- Holds the root of a drone's arm in the hub. Two are used per arm, one below and one above the tube: 24,000 a year.
- Datum: the arm's axis, at the middle of the clamped length.
- Tube: 40 mm outside, 2 mm wall, with an 8 mm hole at top and bottom at the datum. Cables fill its bore, so nothing may enter it.
- The hub's floor lies 23 mm below the axis, a flat plate 23 mm above.
- M4 screws run from plate to floor at ±27 along and ±24.5 across.
- The floor has two pips, 4.5 mm across and 2.5 high, at ±24.5 across.
- Worst load: 103 N·m, lifting the arm's outer end. The screws must bear on the clamp at its plate and floor faces.
- Room: 75 mm along, 62 mm across.

If the same piece works turned over, one mould serves both halves, and at this volume I mould it in PA6-GF30. Each half is 64 × 59 mm and stops 0.4 mm short of the axis. The 0.8 mm gap lets the screws close the saddles on the tube.

A peg in the saddle enters the tube's 8 mm hole and sets depth and roll. It is 1.5 mm high in a 2 mm wall, so the bore stays free. On the split face one side has a pip and the other a hole, so two halves locate each other. Both positions are open at the back for the floor's pips.

The screw holes are 4.3 mm at the back, where the screws must bear, and widen toward the split for draft. Between them the back is cored into pockets, with 2 mm ribs and a 2.8 mm wall round the tube, to keep the section even.

The model, in CadQuery:

```python
"""Root clamp."""

import math
import cadquery as cq

TUBE_D = 40
DRAFT = 1
SIDES = (1, -1)
CORNERS = [(sx, sy) for sx in SIDES for sy in SIDES]
LEAD_IN = 0.6                    # chamfer at the mouth of a moulded seat
FLOOR_Z = -23
CLAMP_L = 64
CLAMP_W = 59
CLAMP_GAP = 0.8
CLAMP_PITCH, CLAMP_SPAN = 54, 49
CLAMP_H = -FLOOR_Z
CLAMP_SCREWS, CLAMP_HOLE = [(sx * CLAMP_PITCH / 2, sy * CLAMP_SPAN / 2) for sx, sy in CORNERS], 4.3   # close clearance in the plate and at each half's back, where the screws bear the arm's shear
DOWELS, DOWEL_D, DOWEL_H, DOWEL_PLAY = [(0, s * CLAMP_SPAN / 2) for s in SIDES], 4.2, 2.5, 0.2        # pips locate each half on the floor and on its mate
KEY_D, KEY_H = 8, 1.5                                       # a peg in each saddle sets the tube's depth and roll, and leaves its bore free


def tan(degrees):
    return math.tan(math.radians(degrees))


def peg(at, way, d, length, draft):
    """A round boss or hole from a point along a direction; with draft it narrows on the way."""
    return cq.Solid.makeCone(d / 2, d / 2 - length * tan(draft), length, cq.Vector(*at), cq.Vector(*way))


def tube_seat(d, length):
    """A round seat along X that lies evenly about the YZ plane, with a lead-in at each mouth."""
    half, r = length / 2, d / 2
    side = [(half + 1, 0), (half + 1, r + LEAD_IN), (half, r + LEAD_IN), (half - LEAD_IN, r)]
    return (
        cq.Workplane("XY")
        .polyline(side + [(-u, v) for u, v in reversed(side)])
        .close()
        .revolve(360, (0, 0, 0), (1, 0, 0))
    )


UP, DOWN = (0, 0, 1), (0, 0, -1)

split, x, y = CLAMP_GAP / 2, CLAMP_L / 2, CLAMP_W / 2

pockets = cq.Workplane("XY", origin=(0, 0, CLAMP_H))
for x0, x1 in ((2.4 - x, -15.5), (-13.5, -1), (1, 13.5), (15.5, x - 2.4)):
    for y0, y1 in ((7, y - 2.4), (2.4 - y, -7)):
        pockets = pockets.moveTo((x0 + x1) / 2, (y0 + y1) / 2).rect(x1 - x0, y1 - y0)
pockets = pockets.extrude(split + 2.4 - CLAMP_H, taper=DRAFT)
pockets = pockets.cut(cq.Workplane("YZ", origin=(-x, 0, 0)).circle((TUBE_D + 5.6) / 2).extrude(CLAMP_L))
for u, v in CLAMP_SCREWS + DOWELS:
    pockets = pockets.cut(peg((u, v, 0), UP, 10, CLAMP_H + 1, DRAFT))

clamp = (
    cq.Workplane("XY", origin=(0, 0, split))
    .placeSketch(cq.Sketch().rect(CLAMP_L, CLAMP_W).vertices().fillet(4))
    .extrude(CLAMP_H - split, taper=DRAFT)
    .cut(pockets)
    .cut(tube_seat(TUBE_D, CLAMP_L))
    .union(peg((0, 0, TUBE_D / 2 + 1), DOWN, KEY_D, KEY_H + 1, 3))
)
for u, v in CLAMP_SCREWS:
    clamp = clamp.cut(peg((u, v, CLAMP_H), DOWN, CLAMP_HOLE, CLAMP_H, -0.6))

pip, socket = DOWELS
clamp = (
    clamp
    .union(peg((*pip, split), DOWN, DOWEL_D - DOWEL_PLAY / 2, CLAMP_GAP + DOWEL_H, 5))
    .cut(peg((*socket, 0), UP, DOWEL_D, CLAMP_H, -0.6))
    .cut(peg((*pip, CLAMP_H), DOWN, DOWEL_D + 2 * CLAMP_H * tan(0.6), CLAMP_H - split - 2.4, 0.6))
)

result = clamp
```
